Closes the electronics bay of a greenhouse quadcopter from below and carries what looks down. Datum: centre of the underside, x forward, y left, mm.

1. It meets an octagonal wall 100 across flats and 1 thick, whose main faces are 48 long. M3 screws go up at (43, 20), (-20, 43), (-43, -20) and (20, -43).
2. A camera, 30 across at (8, 0), passes through and moves up to 2 sideways. It rides on four rubber balls 27 from its axis, fore, aft, left and right. Each ball's lower end is at z 5.2 and snaps into a 5 mm hole in 1 mm of material. A landing loads them with 8 N in all.
3. A tracking camera, barrel 17, at (-11, -27); its board lies at z 7.2, with holes on an 18 square.
4. A range sensor at (-14, 28), window 9 x 7; board at z 7.2, holes at ±10 in x.
5. A fan draws 4 m³/h in here.

Make 25 a year.

Everything here stands at a set height above one plate, so I make plate and bosses as one sintered PA12 piece, printed flat with the bosses up. The plate is 1.2 mm thick. The worst load is 8 N over four points.

The balls need 1 mm to grip at z 5.2. Each gets a boss 11.5 mm across, hollowed from below to leave 1 mm at the top, so the ball's end hides inside and doesn't hang under the floor. Six 5 mm bosses, 6 mm high, with 1.8 mm holes take tapping screws for the two sensor boards.

The camera's hole is 34 mm, which leaves the 2 mm it needs. The tracking camera doesn't move, so 17.6 mm does there, and the range sensor looks through 12 x 10 mm. Twelve slots of 2.5 x 14 mm add about 400 mm², and the fan's air enters at under 3 m/s. Four lips, 2 mm high with 0.25 mm play, centre the floor in the wall.

The model, in build123d:

```python
"""Belly floor."""

import math
from build123d import *

ON = (Align.CENTER, Align.CENTER, Align.MIN)
FLIP = Rot(180, 0, 0)
LEAD_IN = 0.3
CLEAR = {2: 2.4, 2.5: 2.9, 3: 3.4}
BOSS_D = {2: 6, 2.5: 7, 3: 8}
PILOT_HOLE = 1.8
ARM_Z = 153
CLAMP_H = 9.5
DECK_T = 1
DECK_Z = ARM_Z - CLAMP_H - DECK_T
FLOOR_Z, FLOOR_T = 75, 1.2
BELLY_Z = FLOOR_Z + FLOOR_T
BELLY_H = DECK_Z - BELLY_Z
BELLY_LOW, BELLY_HIGH = (50, 24), (60, 40)
BELLY_WALL, WEB_T = 1, 1
FLOOR_SCREWS = [(43, 20), (-20, 43), (-43, -20), (20, -43)]
LIP_H, LIP_LEN, LIP_PLAY = 2, 26, 0.25
VENT_W, VENT_LEN = 2.5, 14
VENTS = [(x, y) for x in (22, 27, 32) for y in (23, -23)] + [(x, y) for x in (-29, -34, -39) for y in (9, -9)]
LENS_X = 8
LENS_D = 30
CARRIER_R = 27
LENS_ROOM = 2
DAMPER_NECK = 5
DAMPER_GRIP = 1
DAMPER_EAR = 11.5
DAMPER_BOSS = 4
TRACKER_AT = (-11, -27)
TRACKER_D = 17
TRACKER_PITCH = 18
MODULE_BOSS = 6
RANGER_AT = (-14, 28)
RANGER_PITCH = 20
RANGER_EYE = (9, 7)


def square(pitch, other=None):
    return [(sx * pitch / 2, sy * (other or pitch) / 2) for sx in (1, -1) for sy in (1, -1)]


def polar(r, angle):
    return r * math.cos(math.radians(angle)), r * math.sin(math.radians(angle))


def octagon(far, half):
    return [(far, -half), (far, half), (half, far), (-half, far), (-far, half), (-far, -half), (-half, -far), (half, -far)]


def belly_at(z, wall=0):
    """Distance and half width of the belly's main faces at z above its lower edge, wall inside the skin."""
    far, half = (a + (b - a) * z / BELLY_H for a, b in zip(BELLY_LOW, BELLY_HIGH))
    return far - wall, half - wall * math.tan(math.radians(22.5))


CARRIER_FEET = [polar(CARRIER_R, a) for a in (0, 90, 180, 270)]
MODULE_SCREWS = [(TRACKER_AT[0] + x, TRACKER_AT[1] + y) for x, y in square(TRACKER_PITCH)] + [(RANGER_AT[0] + s * RANGER_PITCH / 2, RANGER_AT[1]) for s in (1, -1)]

feet = [(LENS_X + x, y) for x, y in CARRIER_FEET]
with BuildPart() as floor:
    with BuildSketch():
        Polygon(*octagon(*BELLY_LOW), align=None)
    extrude(amount=FLOOR_T)
    with BuildSketch(Plane.XY.offset(FLOOR_T)):
        with PolarLocations(sum(belly_at(0, BELLY_WALL + LIP_PLAY)) / math.sqrt(2) - WEB_T / 2, 4, 45):
            Rectangle(WEB_T, LIP_LEN)
    extrude(amount=LIP_H)
    chamfer(floor.edges().group_by(Axis.Z)[-1], LEAD_IN)
    with Locations((0, 0, FLOOR_T)):
        with Locations(*feet):
            Cylinder(DAMPER_EAR / 2, DAMPER_BOSS, align=ON)
        with Locations(*MODULE_SCREWS):
            Cylinder(BOSS_D[2] / 2 - 0.5, MODULE_BOSS, align=ON)
    with Locations(*[Pos(x, y) * FLIP for x, y in feet]):
        CounterBoreHole(DAMPER_NECK / 2, DAMPER_EAR / 2 - WEB_T, FLOOR_T + DAMPER_BOSS - DAMPER_GRIP)
    with Locations(*[(x, y, FLOOR_T + MODULE_BOSS) for x, y in MODULE_SCREWS]):
        CounterSinkHole(PILOT_HOLE / 2, PILOT_HOLE / 2 + LEAD_IN, MODULE_BOSS, 90)
    with BuildSketch():
        with Locations((LENS_X, 0)):
            Circle(LENS_D / 2 + LENS_ROOM)
        with Locations(TRACKER_AT):
            Circle(TRACKER_D / 2 + LEAD_IN)
        with Locations(RANGER_AT):
            RectangleRounded(RANGER_EYE[0] + 3, RANGER_EYE[1] + 3, 2)
        with Locations(*VENTS):
            SlotOverall(VENT_LEN, VENT_W, rotation=90)
        with Locations(*FLOOR_SCREWS):
            Circle(CLEAR[3] / 2)
    extrude(amount=FLOOR_T, mode=Mode.SUBTRACT)

result = floor.part
```
